- Winds a rowing machine's pull strap back onto its drum and keeps the handle home.
- Return pull at the handle: at least 8 N at rest, at most 35 N with all the strap out. The strap leaves the drum at 45 mm radius when full and 36 mm when bare, 7.5 turns later.
- Inner end: an arbor 24 mm across that turns with the drum, with a slit 2.4 mm wide along it.
- Outer end: a fixed round case, 92 mm bore, wall 2.5 mm, with a slit 3 mm wide through the wall.
- Height free inside the case: 31 mm.
- It can be wound up by some turns when fitted.
- 1.4 million strokes, in damp air beside a water tank.
- One per machine, 3,000 a year.

Little change of force over 7.5 turns means a long, thin strip that is already well wound at rest. I take hard stainless 301 strip, because of the damp, 0.5 x 30 mm and 5.4 m long. The width leaves 0.5 mm above and below.

Wound up by 7 turns (44 rad), it gives 190,000 x 0.3125 x 44/5,400 = 484 Nmm: 11 N at 45 mm. With the strap out it is 14.5 turns, 1.0 Nm and 28 N at 36 mm. Strip of 0.6 mm would be 1.73 times as stiff and end at 48 N, too much.

The stress, torque over 1.25 mm³, runs from 390 to 800 MPa. Its life over 1.4 million strokes is still to be tested.

The strip fills about 44% of the space between arbor and case, so the coils can move, within limits: pressed to the wall the strip makes 21 turns, tight on the arbor 39. The program draws it at rest in the machine, with 30 turns, 7 of them wound up. It must therefore be made as a free coil of 23 turns, the innermost set to the arbor, and reaches 37.5 with the strap out. Made free with the 30 turns drawn, it would lock with the strap only 2.4 turns out. The inner end is bent in square to hook into the arbor's slit. The outer end passes through the case's slit and folds back round the wall, so neither end needs a rivet.

The part in CadQuery (millimetres):

```python
"""Rewind spring, drawn at rest in the machine: 30 turns, 7 of them wound up."""

from math import cos, radians, sin
import cadquery as cq

ARBOR_D = 24
SPRING_T, SPRING_W, SPRING_HALVES, SPRING_STEP, HOOK_R, TAB_R = 0.5, 30, 60, 0.54, 2.25, 2  # 5.4 m of strip


def polar(r, angle, x=0, y=0):
    return x + r * cos(radians(angle)), y + r * sin(radians(angle))


def route(start, heading, legs, side=0):
    """The points of a line of arcs (angle to the left, radius), or of its parallel on the left side: start, middle, end, middle, end..."""
    here = polar(side, heading + 90, *start)
    points = [here]
    for angle, radius in legs:
        r = (radius if angle > 0 else -radius) - side
        centre = polar(r, heading + 90, *here)
        here = polar(r, heading - 90 + angle, *centre)
        points += [polar(r, heading - 90 + angle / 2, *centre), here]
        heading += angle
    return points


def draw_arcs(sketch, points):
    for middle, end in zip(points[1::2], points[2::2]):
        sketch = sketch.threePointArc(middle, end)
    return sketch


SPRING_R = ARBOR_D / 2 + 0.7
SPRING_OUT = SPRING_R + SPRING_HALVES * SPRING_STEP - SPRING_STEP
SPRING_PATH = ((SPRING_R - TAB_R, TAB_R), 0, [(-90, TAB_R), *[(-180, SPRING_R + k * SPRING_STEP) for k in range(SPRING_HALVES)], (180, HOOK_R), (12, SPRING_OUT + 2 * HOOK_R)])

left = route(*SPRING_PATH, SPRING_T / 2)
right = route(*SPRING_PATH, -SPRING_T / 2)[::-1]

# The section of the strip: out along its left side, back along its right, with a 4 mm straight tab
section = cq.Workplane("XY").moveTo(left[0][0] - 4, left[0][1]).lineTo(*left[0])
section = draw_arcs(section, left).lineTo(*right[0])
section = draw_arcs(section, right).lineTo(right[-1][0] - 4, right[-1][1]).close()

result = section.extrude(SPRING_W)
```
